- Endless track for one side of a pool cleaner: it drives, grips wet tile and turns the rear wheel. 60,000 a year.
- Front wheel: 42 teeth, pitch radius 70.5 mm. Rear wheel: 20 teeth, pitch radius 33.6 mm. Axles 366 mm apart, fixed, with no tensioner.
- Rims stand 1.4 mm under the pitch line. Tooth gaps are 7 mm wide at the rim, 5 mm at the bottom and 4.2 mm deep.
- Across the track, from the wheels' inboard face: toothed width 31 mm, then a 3 mm flange on the outboard side. Guide wings on the body stand 1 mm inboard of that face.
- The floor lies 75 mm below the front axle.
- Worst pull is 45 N, when the robot pivots dry.
- Sand, chlorine, salt and sun. Owners fit it by hand.

With fixed axles, the track must supply its own tension. It is moulded about 10 mm short on 1,055 mm and stretched on, which should give some 30 N in each run. A 45 N pull shifts about half of itself between the runs, so on a new track the slack one keeps 30 - 22.5 = 7.5 N. Stretched TPU relaxes, perhaps by half. The runs then hold 15 N, and the worst pull leaves one of them slack. The other goes from 15 to 45 N and stretches by 364 x 10 / 1,055 = 3.5 mm, so the slack is no more than that. To jump teeth, the track must rise 4 mm round half a wheel, which takes 3.14 x 4 = 12.6 mm, so it still doesn't jump. TPU stretches like this, resists wear and grips tile. An endless moulding has no joint to fail.

The belt is 40 mm wide and 3.7 mm thick, with a bead along each edge. Inside are 100 teeth, 4 mm deep and narrower than the wheels' gaps, which leaves room for sand. They stop 0.3 mm short of the outboard flange, and that flange keeps the track from walking off.

Outside are 50 treads, one to every second tooth. They stand 4.5 mm over the pitch line, which sets the 75 mm axle height, and flare toward the edges.

The part in CadQuery (millimetres):

```python
"""Track. An endless belt: treads that flare into a bead along each edge, and two teeth to each tread inside.

The front axle is the z axis, and the rear one lies toward -x. The wheels' inboard face is at z = 176, and z grows outboard."""

from math import asin, atan2, cos, degrees, hypot, pi, radians, sin
import cadquery as cq

WALL = 3.0
PLAY = 0.3
TRACK_TEETH, FRONT_TEETH, REAR_TEETH = 100, 42, 20
AXLE_Z, PITCH_R = 75, 70.5
BELT_IN, BELT_OUT, TOOTH_DEPTH, BEAD = 1.7, 2.0, 4, (2.5, 0.9)  # from the track's pitch line; the bead along each edge
TRACK_Y = (176, 216)
WHEEL_Y = (176, 210)
TRACK_STRETCH = 4
FLANGE_Y = WHEEL_Y[1] - WALL
TRACK_PITCH = 2 * pi * PITCH_R / FRONT_TEETH
REAR_R = PITCH_R * REAR_TEETH / FRONT_TEETH
REAR_Z = AXLE_Z - PITCH_R + REAR_R
RUN = 364  # between the axles, measured along the floor, to the nearest millimetre
RUN_ANGLE = degrees(atan2(AXLE_Z - REAR_Z, RUN))
WHEELBASE = (TRACK_TEETH * TRACK_PITCH - pi * (PITCH_R + REAR_R) - 2 * radians(RUN_ANGLE) * (PITCH_R - REAR_R)) / 2 + TRACK_STRETCH
AXLE_SPAN = hypot(WHEELBASE, AXLE_Z - REAR_Z)


def polar(r, degrees_, centre=(0, 0)):
    return centre[0] + r * cos(radians(degrees_)), centre[1] + r * sin(radians(degrees_))


def twin_circles(z, front_r, rear_r, span=AXLE_SPAN):
    """The outline round both axles, with the front axle at the origin and the rear one on -x."""
    lean = degrees(asin((front_r - rear_r) / span))
    rear = (-span, 0)
    a, b, c, d = polar(front_r, -90 - lean), polar(front_r, 90 + lean), polar(rear_r, 90 + lean, rear), polar(rear_r, -90 - lean, rear)
    return (
        cq.Workplane("XY", origin=(0, 0, z))
        .moveTo(*a)
        .threePointArc((front_r, 0), b)
        .lineTo(*c)
        .threePointArc((rear[0] - rear_r, 0), d)
        .close()
    )


TRACK_SPAN = AXLE_SPAN - TRACK_STRETCH


def track_place(s):
    """The place on the pitch line at s along it from its front end, toward +y for a positive s; its x points outward."""
    lean = degrees(asin((PITCH_R - REAR_R) / TRACK_SPAN))
    front, straight, along = radians(90 + lean) * PITCH_R, TRACK_SPAN * cos(radians(lean)), abs(s)
    if along < front:
        angle = degrees(along / PITCH_R)
        x, y = polar(PITCH_R, angle)
    elif along < front + straight:
        angle = 90 + lean
        x, y = polar(along - front, angle + 90, polar(PITCH_R, angle))
    else:
        angle = 90 + lean + degrees((along - front - straight) / REAR_R)
        x, y = polar(REAR_R, angle, (-TRACK_SPAN, 0))
    return cq.Location((x, y if s > 0 else -y, 0), (0, 0, 1), angle if s > 0 else -angle)


# It is drawn at its free length, so its ends lie in the wheels that stretch it
(start, end), height, root = TRACK_Y, AXLE_Z - PITCH_R, BELT_OUT - 0.6


def loop(z, out, length):
    return twin_circles(z, PITCH_R + out, REAR_R + out, TRACK_SPAN).extrude(length)


tip = -BELT_IN - TOOTH_DEPTH
tooth = (
    cq.Workplane("XY", origin=(0, 0, start + 0.2))
    .polyline([(-BELT_IN + 0.5, -3.2), (tip, -1.7), (tip, 1.7), (-BELT_IN + 0.5, 3.2)])
    .close()
    .extrude(FLANGE_Y - PLAY - start - 0.2)
    .val()
)


def tread_plan(half, flare, inset):
    side = [(half + flare, start + inset), (half, start + inset + 4), (half, end - inset - 4), (half + flare, end - inset)]
    return side + [(-y, z) for y, z in reversed(side)]


tread = (
    cq.Workplane("YZ", origin=(root, 0, 0))
    .polyline(tread_plan(3.4, 2.4, 0.3))
    .close()
    .workplane(offset=height - root)
    .polyline(tread_plan(1.5, 0.6, 1.8))
    .close()
    .loft(ruled=True)
    .val()
)

belt = loop(start, BELT_OUT, end - start)
for z in (start, end - BEAD[0]):
    belt = belt.union(loop(z, BELT_OUT + BEAD[1], BEAD[0]))
belt = belt.cut(loop(start, -BELT_IN, end - start))

steps = range(1 - TRACK_TEETH // 2, 1 + TRACK_TEETH // 2)
teeth = [tooth.moved(track_place(k * TRACK_PITCH)) for k in steps]
treads = [tread.moved(track_place(k * TRACK_PITCH)) for k in steps if k % 2 == 0]

result = belt.union(cq.Workplane("XY").newObject(teeth + treads))
```
